- Two such plates, one on each side, hold the root of a swinging robot arm together.
- Datum: the pivot axis. The first number runs toward the arm's back, the second toward its tip.
- Pivot hub: a 16 mm spigot at (0, 0), with a 28 mm shoulder against the plate.
- Latch pin: 10 mm steel at (70, −36).
- Front tube: 15 mm deep, centred at −22, with M3 screws at −38 and 55 along it.
- Back tube: 25 mm deep, centred at 48, with M3 screws at −30 and 55.
- Both tubes begin at −48. The plates' mid-planes are 47 mm apart.
- The latch presses the pin with 374 N, 21.8 mm outside the inner plate's mid-plane.
- The arm is lifted by a small winch, so mass counts.
- Make four a year.

The inner plate is the one to size. The latch pushes the pin outside the pair, so this plate takes 374 × (47 + 21.8)/47 = 547 N. On a 10 mm pin in 3 mm sheet that is 18 MPa of bearing pressure, which 5052-H32 carries easily.

The plate covers both tubes from their ends to 65 mm past the pivot. A heel reaches back to 81 mm round the latch pin and leaves 6 mm of metal behind its hole. A window between the tubes saves weight and still leaves 9 mm beside the hub's hole.

The outline is laser-cut. The holes for hub and pin are then reamed to 16.03 and 10.03 mm, because play here grows about tenfold at the arm's tip. The four screw holes are 3.4 mm and stay as cut. The plate is flat and has no handed features, so all four are the same.

CAD program (CadQuery, mm):

```python
"""Root plate."""

import cadquery as cq

CLEAR = {2: 2.4, 3: 3.4, 4: 4.5, 6: 6.6}  # clearance holes by thread
PLATE = 3
SLIP_FIT = 0.03  # the oversize of a reamer
FRONT_RAIL_H = 15
BACK_RAIL_H = 25
FRONT_V = -22
BACK_V = 48
FOOT_W = -48
ROOT_BOLTS = [(FRONT_V, -38), (FRONT_V, 55), (BACK_V, -30), (BACK_V, 55)]
HUB_SPIGOT = 16
CATCH = (70, -36)
CATCH_D = 10


def rounded(corners, radius):
    """A polygon with rounded corners, as a plate."""
    return cq.Workplane("XY").polyline(corners).close().extrude(PLATE).edges("|Z").fillet(radius)


front, back, heel, top = FRONT_V - FRONT_RAIL_H / 2, BACK_V + BACK_RAIL_H / 2, CATCH[0] + 11, ROOT_BOLTS[1][1] + 10
plate = (
    rounded([(front, FOOT_W), (heel, FOOT_W), (heel, CATCH[1] + 12), (back, 8), (back, top), (front, top)], 6)
    .cut(rounded([(-10, 20), (32, 10), (32, top - 12), (-10, top - 12)], 6))
    .faces(">Z")
    .workplane(origin=(0, 0, 0))
    .pushPoints([(0, 0)])
    .hole(HUB_SPIGOT + SLIP_FIT)
    .pushPoints([CATCH])
    .hole(CATCH_D + SLIP_FIT)
    .pushPoints(ROOT_BOLTS)
    .hole(CLEAR[3])
)

result = plate
```
